Wraps round a robotic mower's nose and moves back when it meets something. Datum: lawn under the rear axle's middle; y rearward, z up.

- Stroke 10 mm rearward, under a chassis floor at z = 92. It bears 80 N from the front.
- Chassis bosses Ø7 at (0, −360), (±110, −262), (±110, −150) reach down to z = 88, with Ø12 washers under them.
- Two springs, Ø8 and 30 long as fitted, lie along y from (±16, −372), z = 86.5. Fins of the chassis, 3.4 wide and 5 long, stand behind them.
- A Ø6 × 3 magnet at (0, −336), top at z = 96.6, travels in a channel of the floor 11 wide.
- The shell's lower edge above it runs through about (0, −419, 102), (±116, −386, 103), (±152, −330, 105), (±164, −199, 109).
- From y = −210 back it hangs to z = 45 or lower, as a screen beside the cutter; ahead of y = −240 it stays above 50.
- Behind it turn the drive wheels, x = ±150 to ±186, which reach forward to y = −113. Inside it the casters swivel about (±83, −334); their wheels sweep a radius of 58 at z = 40 and about 54 at z = 57.
- Outdoors, unpainted; 30,000 a year.

The bumper has to slide straight, spring back and look like part of the shell. One ASA moulding with a wall of 3.5 does all three.

Flat tongues, 3.5 thick, reach in under the chassis with 0.3 above them and 0.2 to the washers. Each boss runs in a slot 17 long, which gives the 10 mm. Only the middle slot guides, with 0.25 on each side; the others have 0.8, so moulding tolerance can't jam them. All five share the end stops.

The spring pockets are 30.5 long, almost the fitted length. The springs therefore stay in place while the bumper is offered up, and the fins drop in behind them through slots.

A shelf runs in under the shell's edge with a gap of about 1 and hides the joint. The lower edge steps from 55 to 38 beside the cutter. A diamond knurl covers the sloping top. The springs answer to pushes from the front only.

The model, in CadQuery:

```python
"""Bumper."""

import math
import cadquery as cq


def both(places):
    """The places, and their mirror images on the right side."""
    return [(side * p[0], *p[1:]) for p in places for side in ((1, -1) if p[0] else (1,))]


BUMP = 10
WALL = 2.5
SHELL_WALL = 3.5
TUB_WALL = 3.5
DRAFT = 1
SHELL_FOOT = 30
SHELL_EDGE = [(-440, 101), (-340, 105), (-170, 110), (-129.5, 110), (-128.5, 38), (-80, 38), (140, 117)]
BUMPER = [
    (0, -429, 0, -427, 89, 0, -418), (48, -423, 47, -421, 89, 45, -413), (100, -404, 98, -402, 90, 94, -396), (139, -377, 137, -375, 90, 129, -371),
    (162, -338, 160, -337, 91, 149, -333), (176, -278, 174, -278, 94, 159, -277), (183, -215, 180, -215, 98, 163, -215), (186, -170, 182, -170, 101, 165, -170),
    (190, -126, 182, -126, 104, 168, -126)]
BUMPER_EDGE = [(-440, 57), (-238, 55), (-211, 38), (-120, 38)]
BUMPER_GAP, BUMPER_SHELF = 0.8, 10
BUMPER_COVES = {5: 2, 6: 1.2, 7: 1.2}  # how far each inside corner of its section is rounded back
BAND_RISE, KNURL, KNURL_PITCH, KNURL_ROWS, BAND_END = 0.15, 0.55, 5, 4, 7.7  # the band ends at this station
TUB_COVE = TUB_WALL / 2
TUB_FLOOR = 92
TONGUE_TOP, TONGUE_T, GUIDE_D = TUB_FLOOR - 0.3, 3.5, 7
GUIDES, BUMP_SPRINGS, BUMP_SPRING_Z, BUMP_MAGNET = both([(0, -360), (110, -262), (110, -150)]), both([(16, -372)]), 86.5, (0, -336)
BUMP_MAGNET_TOP, BUMP_SEAT, BUMP_FIN = 96.6, 30, (3.4, 5)  # a spring's fitted length; the tub's fin behind it


def tan(degrees):
    return math.tan(math.radians(degrees))


def span(knots, t):
    """The index of the knot that begins the span around t."""
    return min(max(sum(knot <= t for knot in knots) - 1, 0), len(knots) - 2)


def straight(knots, values, t):
    i = span(knots, t)
    return values[i] + (values[i + 1] - values[i]) * (t - knots[i]) / (knots[i + 1] - knots[i])


def fair(knots, values, t):
    """The value at t on a smooth curve through the values."""
    def slope(k):
        a, b = max(k - 1, 0), min(k + 1, len(knots) - 1)
        if k in (a, b):
            return (values[b] - values[a]) / (knots[b] - knots[a])
        h0, h1 = knots[k] - knots[a], knots[b] - knots[k]
        return ((values[k] - values[a]) / h0 * h1 + (values[b] - values[k]) / h1 * h0) / (h0 + h1)
    i = span(knots, t)
    h = knots[i + 1] - knots[i]
    s = (t - knots[i]) / h
    return (1 + 2 * s) * (1 - s) ** 2 * values[i] + s * (1 - s) ** 2 * h * slope(i) + s * s * (3 - 2 * s) * values[i + 1] + s * s * (s - 1) * h * slope(i + 1)


def steps(a, b, count):
    return [a + (b - a) * k / count for k in range(count + 1)]


def block(x0, x1, y0, y1, z0, z1, draft=DRAFT, r=0):
    """The oblong at z0, drawn to z1 and narrowing by the draft on the way."""
    profile = cq.Sketch().rect(x1 - x0, y1 - y0)
    if r:
        profile = profile.vertices().fillet(r).reset()
    solid = cq.Workplane("XY").placeSketch(profile).extrude(abs(z1 - z0), taper=draft)
    if z1 < z0:
        solid = solid.mirror("XY")
    return solid.translate(((x0 + x1) / 2, (y0 + y1) / 2, z0))


def across(corners, x0, x1):
    """A side outline (y, z), drawn from x0 to x1."""
    return cq.Workplane("YZ", origin=(x0, 0, 0)).polyline(corners).close().extrude(x1 - x0)


def peg(x, y, z0, z1, d, draft=0):
    """A round of diameter d at z0 that widens by the draft toward z1."""
    at, way, height = cq.Vector(x, y, z0), cq.Vector(0, 0, z1 - z0), abs(z1 - z0)
    if draft:
        return cq.Workplane(obj=cq.Solid.makeCone(d / 2, d / 2 + height * tan(draft), height, at, way))
    return cq.Workplane(obj=cq.Solid.makeCylinder(d / 2, height, at, way))


def funnel(x0, x1, y0, y1, z0, z1, draft):
    """The oblong at z0, drawn to z1 and widening by the draft on the way."""
    grow = abs(z1 - z0) * tan(draft)
    return block(x0 - grow, x1 + grow, y0 - grow, y1 + grow, z1, z0, draft)


def sewn(faces):
    return cq.Solid.makeSolid(cq.Shell.makeShell(faces))


def station(rows, t):
    """The row at t between the stations. The first station lies on the middle plane."""
    flipped = [tuple(-v if k in (0, 2, 5) else v for k, v in enumerate(row)) for row in rows[2:0:-1]]
    run = [*flipped, *rows]
    return [fair(range(-2, len(run) - 2), column, t) for column in zip(*run)]


def swept(section, count):
    """Faces through the sections from station 0 to count, on both sides."""
    sections = [section(k / 3) for k in range(3 * count + 1)]
    faces = []
    for k in range(0, 3 * count, 3):
        # Only the skin: the flat ends of each length are left out
        faces += [face for face in cq.Solid.makeLoft(sections[k:k + 4]).Faces() if face.geomType() != "PLANE"]
    return faces + [face.mirror("YZ") for face in faces]


def lids(faces, on_plane):
    """Flat faces that close the openings whose edges pass the test."""
    rim = [edge for face in faces for edge in face.Edges() if all(on_plane(edge.positionAt(s)) for s in (0, 0.5, 1))]
    return [cq.Face.makeFromWires(wire) for wire in cq.Wire.combine(rim, 0.01)]


def bumper_corners(t):
    """The sloping top, shelf under the shell and inner wall, and back along the inside; the outer edge comes last."""
    fx, fy, ox, oy, oz, ix, iy = station(BUMPER, t)
    edge_y, edge_z = zip(*SHELL_EDGE[:4])
    foot, outer = cq.Vector(fx, fy, SHELL_FOOT), cq.Vector(ox, oy, oz)
    inner = cq.Vector(ix, iy, straight(edge_y, edge_z, iy) - BUMPER_GAP - 0.3)
    into, up, slope = cq.Vector(ix - ox, iy - oy, 0).normalized(), cq.Vector(0, 0, 1), (inner - outer).normalized()
    normal, wall = up * slope.dot(into) - into * slope.z, (outer - foot).normalized()
    shelf = inner + into * BUMPER_SHELF
    lip = shelf + into * 0.5 + up * (TONGUE_TOP - TONGUE_T - 1 - shelf.z)

    def mitre(a, b):
        return (a + b) * (SHELL_WALL / (1 + a.dot(b)))

    return [outer + slope * 2.5, inner, shelf, lip, lip - into * WALL,
            shelf - into * (WALL + 0.8) - up * SHELL_WALL, inner - mitre(normal, up), outer - mitre(normal, into * -1.0),
            foot + into * SHELL_WALL, foot, outer - wall * 2.5, outer]


def bumper_section(t):
    *line, outer = bumper_corners(t)
    edges, start = [], line[0]
    for k, corner in enumerate(line[1:], 1):
        if k in BUMPER_COVES:
            a, b = [corner + (line[k + way] - corner).normalized() * BUMPER_COVES[k] for way in (-1, 1)]
            edges += [cq.Edge.makeLine(start, a), cq.Edge.makeBezier([a, corner, b])]
            start = b
        else:
            edges.append(cq.Edge.makeLine(start, corner))
            start = corner
    return cq.Wire.assembleEdges([*edges, cq.Edge.makeBezier([start, outer, line[0]])])


def knurled_band():
    """The diamond knurl that is moulded on the bumper's sloping top."""
    fine = steps(0, BAND_END, 200)
    tops = [bumper_corners(t)[0] for t in fine]
    run = [0]
    for a, b in zip(tops, tops[1:]):
        run.append(run[-1] + (b - a).Length)
    face, back = [], []
    for along in steps(0, run[-1], 2 * round(run[-1] / KNURL_PITCH)):
        outer, inner, *_ = bumper_corners(straight(run, fine, along))
        way = inner - outer
        rise = cq.Vector(0, 0, way.Length / math.hypot(way.x, way.y))
        seat = [outer + way * s for s in steps(1.5 / way.Length, 1 - 1.5 / way.Length, KNURL_ROWS)]
        face.append([p + rise * (BAND_RISE + KNURL * ((len(back) + k) % 2 and 0 < k < KNURL_ROWS)) for k, p in enumerate(seat)])
        back.append([seat[0] - rise, seat[-1] - rise])
    face, back = [[[cq.Vector(-p.x, p.y, p.z) for p in row] for row in rows[:0:-1]] + rows for rows in (face, back)]
    facets = [[*face[i], *back[i][::-1]] for i in (0, -1)] + diamonds(face)
    for i in range(len(face) - 1):
        facets += [[face[i][k], face[i + 1][k], back[i + 1][k], back[i][k]] for k in (0, -1)]
        facets += [[back[i][0], *back[i + 1]], [*back[i], back[i + 1][1]]]
    band = sewn([cq.Face.makeFromWires(cq.Wire.makePolygon(corners, close=True)) for corners in facets])
    return cq.Workplane(obj=band.fix())


def diamonds(rows):
    """The triangles between rows of points, of which every other one is a diamond's tip."""
    facets = []
    for i in range(len(rows) - 1):
        for k in range(len(rows[i]) - 1):
            a, b, c, d = rows[i][k], rows[i + 1][k], rows[i + 1][k + 1], rows[i][k + 1]
            facets += [[a, b, d], [b, c, d]] if (i + k) % 2 else [[a, b, c], [a, c, d]]
    return facets


def within(reach, z0, z1):
    """All that lies further in than reach from the band's inner edge."""
    rim = []
    for t in steps(0, 8, 32):
        r = station(BUMPER, t)
        p = cq.Vector(r[5], r[6], 0) + cq.Vector(r[5] - r[2], r[6] - r[3], 0).normalized() * reach
        rim.append((p.x, p.y))
    rim.append((rim[-1][0], rim[-1][1] + 5))
    return cq.Workplane("XY", origin=(0, 0, z0)).polyline(rim + [(-x, y) for x, y in rim[:0:-1]]).close().extrude(z1 - z0)


faces, bottom = swept(bumper_section, len(BUMPER) - 1), TONGUE_TOP - TONGUE_T
slots = [(x, y, GUIDE_D / 2 + (0.8 if x else 0.25), GUIDE_D / 2) for x, y in GUIDES]  # the middle one guides it; all five stop it
fin, behind = BUMP_FIN[0] / 2 + 0.6, BUMP_SEAT + BUMP_FIN[1] + 1.5

bumper = (
    cq.Workplane(obj=sewn(faces + lids(faces, lambda p: abs(p.y - BUMPER[-1][1]) < 0.001)))
    .cut(across([(BUMPER_EDGE[0][0], 0), (BUMPER_EDGE[-1][0], 0), *BUMPER_EDGE[::-1]], -230, 230))
    .cut(across([(BUMPER[-1][1] + 0.5, 20), (-100, 20), (-100, 120), (BUMPER[-1][1] - 2, 120)], -230, 230))
)

# Tongues that slide under the tub, with their slots, spring pockets and the magnet's seat
tongues = block(-58, 58, -426, -326, bottom - 2, TONGUE_TOP, 0, 6)
for x, y in GUIDES:
    if x:
        middle = math.copysign(136, x)
        tongues = tongues.union(block(middle - 35, middle + 35, y - 22, y + 22, bottom - 2, TONGUE_TOP, 0, 6))
bumper = (
    bumper.union(tongues.intersect(within(BUMPER_SHELF - 0.8, 70, 100)))
    .cut(within(BUMPER_SHELF - 4, 70, bottom))
    .edges("%BSPLINE")
    .filter(lambda edge: all(abs(edge.positionAt(s).z - TONGUE_TOP) < 0.001 for s in (0, 0.5, 1)))
    .fillet(TUB_COVE)
)
for x, y in BUMP_SPRINGS:
    bumper = bumper.union(block(x - 7, x + 7, y - WALL, y + behind + WALL, bottom + 1, BUMP_SPRING_Z - 6.7, r=2))
bumper = bumper.union(peg(*BUMP_MAGNET, BUMP_MAGNET_TOP, bottom + 1, 9, DRAFT))

# Each pocket holds its spring at almost the fitted length, so that the tub's fin drops in behind it, through a slot
for x, y in BUMP_SPRINGS:
    bumper = (
        bumper.cut(funnel(x - 4.5, x + 4.5, y, y + BUMP_SEAT + 0.5, BUMP_SPRING_Z - 4.3, TUB_FLOOR, 0.6))
        .cut(funnel(x - fin, x + fin, y + BUMP_SEAT - BUMP - 1, y + behind, 78, TUB_FLOOR, 0.6))
    )
bumper = (
    bumper.cut(peg(*BUMP_MAGNET, BUMP_MAGNET_TOP - 3, BUMP_MAGNET_TOP, 6.3))
    .cut(peg(*BUMP_MAGNET, BUMP_MAGNET_TOP - 5, bottom, 5, DRAFT))
)
for x, y, side, end in slots:
    bumper = bumper.cut(block(x - side, x + side, y - BUMP - end, y + end, 80, 95, 0, 3.4))

result = bumper.union(knurled_band(), clean=False)
```
